Between a chain cutter's housing and the adapter that hangs it on a robot arm, the two faces must be held 50 mm apart. Eight M16 bolts pass through, at 20 and 60 mm to each side of the middle, in rows 110 mm below and 170 mm above the tool's axis; they carry 5.4 kN m of bending and 10 kN of push. The housing's two side plates end at the front face, from 101 to 111 mm off the middle and from 183 mm below the axis, where their corners are rounded to 48 mm, to 212 mm above, and should find backing there. On one side a motor bay runs past, 111 mm from the middle. With the chain fully tensioned its teeth, 153 mm across, come within 2.5 mm of the front face at the axis. A loose chain can also shift 3 mm to either side before its pins touch the plates beside it. The housing's rear plate has a window for the teeth, 174 mm wide, from 85 mm below the axis to 145 mm above. One per tool, 40 a year.

The part is loaded mainly in compression between bolted faces, so it is one solid S355 plate, 50 mm thick, flame-cut and drilled. At this thickness and number nothing built up from thinner pieces would be simpler.

It is 210 mm wide: it backs the inner 4 mm of each side plate's edge and keeps 6 mm off the motor bay. In height it runs from 195 mm below the axis to 224 mm above, 12 mm past the side plates at both ends.

A window of 174 × 230 mm lies behind the chain, because 2.5 mm would be too little for a loose chain or a stone carried round by it. It is as wide as the housing's. A window of 156 mm would leave the teeth 1.5 mm on each side, and a loose chain can shift by 3 mm, so a tooth that swings into it could strike its edge. At 174 mm the teeth have 10.5 mm on each side, of which 7.5 mm is left when the chain has shifted; 18 mm of steel stays on each side. The window stops 25 mm short of both bolt rows, which leaves 16 mm of steel beside the 17.5 mm holes.

CAD program (FreeCAD, mm):

```python
"""Spacer plate."""

import FreeCAD as App
import Part
from FreeCAD import Vector

SIDES = (-1, 1)
CLEAR = {5: 5.5, 6: 6.6, 8: 9, 10: 11, 12: 13.5, 16: 17.5}  # ISO 273 clearance holes
MOUNT_HOLES = [(s * y, w) for s in SIDES for y in (20, 60) for w in (-110, 170)]
WINDOW_W = 30
SPACER_T = 50
SPACER_W = (-195, 224)
ADAPTER_WIDTH = 210
SPACER_WINDOW = (174, 230)  # as wide as the housing's: a loose chain shifts sideways


def rounded_block(width, length, center_w, radius):
    corner = Vector(-width / 2, center_w - length / 2, 0)
    block = Part.makeBox(width, length, SPACER_T, corner)
    upright = [e for e in block.Edges if e.BoundBox.ZLength > SPACER_T / 2]
    return block.makeFillet(radius, upright)


plate = rounded_block(ADAPTER_WIDTH, SPACER_W[1] - SPACER_W[0], sum(SPACER_W) / 2, 6)
window = rounded_block(*SPACER_WINDOW, WINDOW_W, 15)
holes = [Part.makeCylinder(CLEAR[16] / 2, SPACER_T + 2, Vector(y, w, -1)) for y, w in MOUNT_HOLES]

result = plate.cut([window] + holes)
Part.show(result)
```
